A toy dog's hind leg swings on a hip shaft and rolls on a wheel in its paw. You design the half next to the body; two per dog, 400,000 a year, the same left and right.

Take the thigh's middle on the seam as datum, y up the leg, z toward the body, whose flank is at z = 3.4, rounds off from about y = -5 and ends in the belly at about y = -13. The hip shaft's end comes through at (0, 2). From a shoulder at z = 3.2 it runs to z = -2.95, 6.6 across with two flats 5 apart that face fore and aft, and takes a screw with a 7.5 flange.

The outer half is hollow to z = -6 there. Its outline is 16.7 by 24 at the thigh and 23 wide at the paw, with the sole at y = -36.4. It has sockets 2.3 across and 4 deep at (±5.1, -4.8), and 1.9 across and 2.2 deep at (±4.5, 7), the latter in bosses 3.8 across. Bosses for 2 × 6 screws stand at (0, -7.4) and (0, -28); the latter reaches z = 2.5, is 4.4 across and carries the wheel, 18 by 3.

Loads: 70 N on the paw, 0.34 N m at the hip.

The hip is what matters here. A thigh only 3 deep would grip the shaft's flats too briefly, so a 9.4 mm boss runs on through the seam into the hollow outer half. It gives the flats 6.15 mm of grip. At 0.34 N m they press with about 18 MPa at their edges. A paw pulled fore or aft with 70 N gives six times that, a weak spot to test. That is about 110 MPa, and ABS yields at some 45, so the part as drawn fails this pull: the flats crush and the leg turns on its shaft. Before it is made, the flats must be 7.5 mm wide instead of 4.3, which brings the pressure down to 36 MPa, with the shaft's end, the boss and the upper pins set out to suit. The boss ends 0.15 past the shaft, so the screw's flange clamps the leg against the shoulder.

A sideways pull must bend both halves together. Two 2.2 mm pins below the hip and two of 1.8 above it are cemented into the outer half. A screw at (0, -7.4) holds the thigh while the cement sets. 

The paw has half of a 3.4 mm slot for the wheel, a socket for the wheel's boss and a well for the second screw. It is an ABS moulding with 1.3 mm walls, parted at the seam.

CAD program (build123d, mm):

```python
"""Inner hind leg half."""

import math
from functools import cache
from build123d import *

WALL = 1.8
THIN_WALL = 1.3  # the leg's walls
DRAFT = 0.7
SKIN_SLOPE = 0.022  # draft of the sculpted faces, as a slope
REVEAL = 0.08  # each rim stands back from its seam
LIP_HIGH, LIP_FROM, LIP_PLAY = 0.8, 0.92, 0.05
BURIED = 0.5  # posts and ribs end so far under the skin unless told; in this part it is THIN_WALL / 2
LEAD_IN = 0.3
SIDES = (1, -1)  # left, right
PILOT_D, CLEAR_D, BOSS_D, WELL_D, WELL_BOSS_D = 1.6, 2.3, 4.4, 4.2, 6.4
SOCKET_D, SOCKET_DEEP, SEAT = 4.6, 0.8, 1.4
LEG_Y = 22.2
THIGH = (8.35, 12, (7.9, 3))
KNEE_V, KNEE = -10.5, (4.9, 2.4, (4.9, 2.9))
ANKLE_V, ANKLE = -19, (6.9, 9.7, (7.4, 6.2))
PAW_V, PAW, PAW_EDGE_R = -32, (11.5, 16, (11.2, 10.9)), 0.8
SOLE_V, SOLE = -29.4, (9.4, 7, (8.8, 8.8))
AXLE_V = -28
SLOT_WIDE = 3.4
SLOT_LONG = 19.2
TREAD_KEY_V = 4.8
THIGH_PINS, THIGH_PIN_D, THIGH_SCREW_V, THIGH_SEAT = [(-5.1, -4.8), (5.1, -4.8)], 2.2, -7.4, 1.2
TOP_PIN_U, TOP_PIN_V, TOP_PIN_D, TOP_PIN_LONG = 4.5, 7, 1.8, 2  # a pair, cemented above the hip, so that both halves bear a sideways push on the paw
TOP_PINS = [(s * TOP_PIN_U, TOP_PIN_V) for s in SIDES]
TOP_FOOT_D = 4.6
PIN_PLAY = 0.12
SHOULDER_V, THIGH_FACE, SHOULDER_PAD, SLOT_RAIL = 8.2, 3, 0.5, 1.7
RAIL_GAP = 2.8  # for front legs only
HIP_V, HIP_FACE, HIP_PAD, HIP_BOSS_D = 2, 3.2, -3.1, 9.4
CRANK_X = 20.4
CRANK_Z = 44
END_PLAY = 0.15
THROW = 2.2
CRANK_PIN_D = 4
PEG_X, PEG_Z, PEG_D, PEG_Y = 21.3, 36.85, 4, (14.7, 22.7)
CRANK_FLANGE = (5.2, 0.4)
JOURNAL_D = 7
KEY_FLATS = 5
RUN_PLAY = 0.2


def tan(degrees):
    return math.tan(math.radians(degrees))


def turned(a, b, degrees):
    """The point (a, b) turned from the first axis toward the second."""
    c, s = math.cos(math.radians(degrees)), math.sin(math.radians(degrees))
    return a * c - b * s, a * s + b * c


def post(a, b, d, draft=DRAFT):
    """A round post or bore, d across at a, that grows by its draft toward b."""
    way = Vector(b) - Vector(a)
    plane = Plane(a, z_dir=way)
    return Solid.make_cone(d / 2, d / 2 + way.length * tan(draft), way.length, plane) if draft else Solid.make_cylinder(d / 2, way.length, plane)


def rib(x, y, z, along="Z", draft=DRAFT):
    """A rib or pocket between these limits, that grows by its draft from the first limit along its axis to the second."""
    k, spans, ends = "XYZ".index(along), (x, y, z), []
    (a0, a1), (b0, b1) = sorted(spans[k - 2]), sorted(spans[k - 1])
    for level in spans[k]:
        g = abs(level - spans[k][0]) * tan(draft)
        corners = [(level, a, b) for a, b in ((a0 - g, b0 - g), (a1 + g, b0 - g), (a1 + g, b1 + g), (a0 - g, b1 + g))]
        ends.append([c[-k:] + c[:-k] for c in corners])
    walls = [[ends[0][i - 1], ends[0][i], ends[1][i], ends[1][i - 1]] for i in range(4)]
    return Solid(Shell([Face(Wire.make_polygon(corners)) for corners in ends + walls])).fix()


def stud(tip, root, d, draft=0.0):
    """A pin with a lead-in at its tip."""
    pin = post(tip, root, d, draft)
    return pin.chamfer(LEAD_IN, None, [pin.edges().filter_by(GeomType.CIRCLE).sort_by_distance(Vector(tip))[0]])


def about(middle, size):
    return middle - size / 2, middle + size / 2


def above(plane, size=160):
    """Everything on the upper side of a plane."""
    return Solid.make_box(size, size, size / 2, Plane(plane.from_local_coords((-size / 2, -size / 2, 0)), plane.x_dir, plane.z_dir))


def mass(u, v, w, size, full=2.0, blunt=2.0):
    """A rounded mass of these half sizes, each one number or (plus side, minus side). full shapes its section across w, blunt its profile: 2 is an ellipse, 4 nearly square."""
    a, b, c = (r[t < 0] if isinstance(r, tuple) else r for r, t in zip(size, (u, v, w)))
    u, v, w = abs(u) / a + 1e-9, abs(v) / b + 1e-9, abs(w) / c + 1e-9
    across = (u**full + v**full) ** (1 / full)
    k = (across**blunt + w**blunt) ** (1 / blunt)
    share = (across / k) ** (blunt - 1)
    return (k - 1) / math.hypot(share * (u / across) ** (full - 1) / a, share * (v / across) ** (full - 1) / b, (w / k) ** (blunt - 1) / c)


def surface_point(form, start, way):
    """Where the ray from inside a form leaves it."""
    at = lambda t: [p + t * d for p, d in zip(start, way)]
    near, far = 0.02, 2.6
    for _ in range(10):
        middle = (near + far) / 2
        near, far = (middle, far) if form(*at(middle)) < 0 else (near, middle)
    a, b = form(*at(near)), form(*at(far))
    return at(near + (far - near) * a / (a - b))


class Skin:
    """One side of a sculpted form, drafted from its parting plane. size: its rough half sizes from the plane's origin; grid: the lines of its surface, which crowd toward the crown."""

    def __init__(self, form, plane, size, grid=(21, 21), crowd=0.0):
        self.form, self.plane, self.size, self.grid, self.crowd = form, plane, size, grid, crowd

    def points(self, ways, wall):
        origin, *axes = (tuple(v) for v in (self.plane.origin, self.plane.x_dir, self.plane.y_dir, self.plane.z_dir))
        drafted = lambda *p: self.form(*p, wall) + SKIN_SLOPE * sum((a - o) * n for a, o, n in zip(p, origin, axes[2]))
        return [surface_point(drafted, origin, [sum(w * s * axis[i] for w, s, axis in zip(way, self.size, axes)) for i in range(3)]) for way in ways]

    @cache
    def face(self, wall):
        def way(u, v):
            swing, heading = math.radians(102) * math.hypot(u, v), math.atan2(v, u)
            return math.sin(swing) * math.cos(heading), math.sin(swing) * math.sin(heading), math.cos(swing)

        us, vs = ([t * (1 - self.crowd + self.crowd * t * t) for t in (2 * k / (n - 1) - 1 for k in range(n))] for n in self.grid)
        sections = [Edge.make_spline(self.points([way(u, v) for v in vs], wall), parameters=list(range(len(vs)))) for u in us]
        return Shell.make_loft([Wire([section]) for section in sections]).face()

    @cache
    def parted(self, wall, level):
        return sorted(above(self.plane.offset(level)).split(self.face(wall), Keep.ALL), key=lambda solid: solid.volume)[-2:]

    def body(self, wall=0.0, level=None):
        """The solid to its rim; with a wall, the room inside it."""
        return self.parted(wall, level if level is not None else -0.1 if wall else REVEAL)[0]

    def trimmed(self, features, wall=BURIED):
        """Posts and ribs, ended inside the wall."""
        return [solid for feature in features for solid in feature.cut(self.parted(wall, -0.1)[1]).solids()]

    def plug(self, wall, a, b):
        """The seam's outline, set in by wall, between two levels."""
        ways = [(*turned(1, 0, 5 * k), 0) for k in range(72)]
        face = Face(Wire([Edge.make_spline(self.points(ways, wall), periodic=True)]))
        return Solid.extrude(face.translate(self.plane.z_dir * a), self.plane.z_dir * (b - a))

    def lipped(self):
        """The solid with the plug that enters the other shell's rebate, and the room inside both."""
        return self.body().fuse(self.plug(LIP_FROM, -LIP_HIGH, 0.3)), self.body(WALL, -LIP_HIGH - 0.2)

    def rebate(self):
        return self.plug(LIP_FROM - LIP_PLAY, -1, LIP_HIGH + 0.1)


@cache
def leg_skins(inner):
    def lobe(v, size, full, blunt, upright=True):
        a, b, c = size[0], size[1], size[2][inner]
        standing = lambda x, y, z, wall: mass(x, z, y - v, (a - wall, c - wall, b - wall), full, blunt)
        lying = lambda x, y, z, wall: mass(x, y - v, z, (a - wall, b - wall, c - wall), full, blunt)
        return Skin(standing if upright else lying, Plane((0, v, 0)), (a, b, c), (19, 19))

    return lobe(0, THIGH, 2.1, 4 if inner else 2.5, upright=False), lobe(ANKLE_V, ANKLE, 2.9, 2.6), lobe(PAW_V, PAW, 2.8, 2.2), lobe(SOLE_V, SOLE, 2, 2), lobe(KNEE_V, KNEE, 2.4, 4)


@cache
def leg_body(inner, wall=0.0):
    """Thigh, knee, ankle, bell-shaped paw and domed sole; with a wall, the room inside them."""
    thigh, ankle, paw, sole, knee = leg_skins(inner)
    with BuildPart() as leg:
        add(paw.body(wall))
        add(above(Plane((0, PAW_V + wall, 0), z_dir=(0, -1, tan(1)))), mode=Mode.SUBTRACT)
        if not wall:
            fillet(max(leg.faces().filter_by(GeomType.PLANE).sort_by(Axis.Y)[0].edges(), key=lambda e: e.length), PAW_EDGE_R)
        for skin in (sole, ankle, thigh):
            add(skin.body(wall))
        add(rib((-2, 2), about(KNEE_V, 6), (-0.1, 2.3 - inner - wall / 2), draft=-2) if wall else knee.body())
    return leg.part


def wheel_slot():
    return rib(about(0, SLOT_LONG), (PAW_V + 3, PAW_V - 8), (-1, SLOT_WIDE / 2), draft=0)


def paw_well(d=WELL_D, z=SLOT_WIDE / 2 + SOCKET_DEEP + SEAT):
    return post((0, AXLE_V, z), (0, AXLE_V, 14), d)


def thigh_well(d=WELL_D, z=THIGH_SEAT):
    return post((0, THIGH_SCREW_V, z), (0, THIGH_SCREW_V, 6), d)


@cache
def leg_shell(inner):
    with BuildPart() as shell:
        add(leg_body(inner))
        add([leg_body(inner, THIN_WALL), wheel_slot()], mode=Mode.SUBTRACT)
    return shell.part


def key_section(tip, root, play=0.0):
    """The hip's two-flat key, or its hole, drafted toward the tip."""
    return post((0, 0, tip), (0, 0, root), JOURNAL_D - 0.4 + play).intersect(rib(about(0, KEY_FLATS + play), about(0, JOURNAL_D + 1), (tip, root)))[0]


def peg_slot(grow, a, b):
    """The peg's way in a front thigh, grown all round, between two levels."""
    with BuildPart() as slot:
        with BuildSketch(Plane.XY.offset(a)):
            with Locations((0, SHOULDER_V - math.hypot(PEG_X - CRANK_X, CRANK_Z - PEG_Z))):
                SlotCenterToCenter(2 * THROW + RUN_PLAY, PEG_D + RUN_PLAY + 2 * grow, rotation=90)
        extrude(amount=b - a)
    return slot.part


@cache
def inner_leg(front):
    """The inner half: the paw screw's well, pins in the thigh, and the seat for the hip shaft.
    With front set, it makes a front leg's half, which hangs on a crank and slides on a peg; that isn't built here."""
    thigh, _, paw, *_ = leg_skins(1)
    pad = lambda y, a, b, d: post((0, y, a), (0, y, b), d, 0)
    with BuildPart() as half:
        add(leg_shell(1))
        add(paw.trimmed([post((0, AXLE_V, SLOT_WIDE / 2), (0, AXLE_V, 14), WELL_BOSS_D)], THIN_WALL / 2))
        for x, y in THIGH_PINS:
            add(thigh.trimmed([post((x, y, 0), (x, y, 6), THIGH_PIN_D + 1.2, 0)], THIN_WALL / 2) + [stud((x, y, -2.8), (x, y, 1), THIGH_PIN_D)])
        for x, y in TOP_PINS:
            add(thigh.trimmed([post((x, y, 0), (x, y, 6), TOP_FOOT_D, 0)], THIN_WALL / 2) + [stud((x, y, -TOP_PIN_LONG), (x, y, 1), TOP_PIN_D)])
        if front:
            add(thigh.trimmed([peg_slot(SLOT_RAIL, LEG_Y - PEG_Y[1] + END_PLAY, 6), pad(THIGH_SCREW_V, 0, 6, BOSS_D - 1)], THIN_WALL / 2))
            add(thigh.trimmed([rib(about(0, 2 * TOP_PIN_U), (TOP_PIN_V, THIGH[1]), (SHOULDER_PAD, 6), draft=0)], THIN_WALL / 2))
            add([stud((0, THIGH_SCREW_V, -2.8), (0, THIGH_SCREW_V, 1), PILOT_D - PIN_PLAY), stud((0, SHOULDER_V, THIGH_FACE), (0, SHOULDER_V, SHOULDER_PAD), CRANK_PIN_D + 2.2)])
            add([pad(SHOULDER_V, 0, 4, CRANK_PIN_D + RUN_PLAY), pad(SHOULDER_V, -1, SHOULDER_PAD, CRANK_FLANGE[0] + 0.3), peg_slot(0, -1, 4)], mode=Mode.SUBTRACT)
            add(rib(about(0, RAIL_GAP), (0, SHOULDER_V), (SHOULDER_PAD, -1)), mode=Mode.SUBTRACT)
            key = AXLE_V + TREAD_KEY_V
            add(paw.trimmed([post((0, key, -1), (0, key, 14), 1.6), rib((-0.5, 0.5), (key, AXLE_V + 2.6), (SLOT_WIDE / 2 + 0.3, 14))], THIN_WALL / 2))
        else:
            add(thigh.trimmed([post((0, THIGH_SCREW_V, 0), (0, THIGH_SCREW_V, 6), WELL_BOSS_D - 0.4)], THIN_WALL / 2))
            add(post((0, HIP_V, HIP_PAD), (0, HIP_V, HIP_FACE), HIP_BOSS_D))
            add([key_section(HIP_PAD, 4, 0.1).translate((0, HIP_V, 0)), thigh_well(), pad(THIGH_SCREW_V, 0, 3, CLEAR_D)], mode=Mode.SUBTRACT)
        add([paw_well(), pad(AXLE_V, 0, SLOT_WIDE / 2 + SOCKET_DEEP, SOCKET_D), pad(AXLE_V, 0, 5, CLEAR_D)], mode=Mode.SUBTRACT)
    return half.part


result = inner_leg(False)
```
